A connecting rod pushes a paint pump's piston down with up to 1.63 kN, 28 times a second, and this small piece passes the push from the rod to the piston's ball. The ball is 14 mm in diameter, hardened and ground, with a flat 6.5 mm above its centre. Measured from that centre, the rod's fork has a flat roof at 9.54 mm and a slot 12.2 mm wide; the rod is 12 mm thick and swings 5.9 degrees each way. The joint gets grease at assembly only. The yearly need is 30,000.

Slow rocking under high load, with grease put in once, asks for phosphor bronze against the hard ball. The piece is round, so it is turned from bar.

It is 12 mm across and 9.5 mm high over the ball's centre, which leaves 0.2 mm in the slot and 0.04 mm under the roof. The hollow has a 7.02 mm radius for a 7 mm ball. Its rim stops 4.5 mm above the centre, where the wall is still 0.6 mm; at 3.6 mm it would run out to nothing.

The bearing ring reaches from the ball's flat, at 2.6 mm radius, out to 5.4 mm. That is 70 mm², so the pressure is 23 MPa. A 4 mm hole through the crown holds grease.

CAD program (CadQuery, mm):

```python
"""Ball socket. It caps the piston's head and lies under the flat roof of the rod's fork: 23 MPa at 207 bar. The fork's lips only lift the piston."""

import cadquery as cq

SOCKET_D, SOCKET_RIM, SOCKET_TOP, SOCKET_HOLE = 12, 4.5, 9.5, 4  # heights over the centre of the piston's head
RUN = 0.04
HEAD_D = 14

result = (
    cq.Workplane("XY", origin=(0, 0, SOCKET_RIM))
    .circle(SOCKET_D / 2)
    .extrude(SOCKET_TOP - SOCKET_RIM)
    .faces(">Z")
    .chamfer(0.5)
    .cut(cq.Workplane("XY").sphere((HEAD_D + RUN) / 2))
    .cut(cq.Workplane("XY").circle(SOCKET_HOLE / 2).extrude(SOCKET_TOP + 1))  # packed with grease
)
```
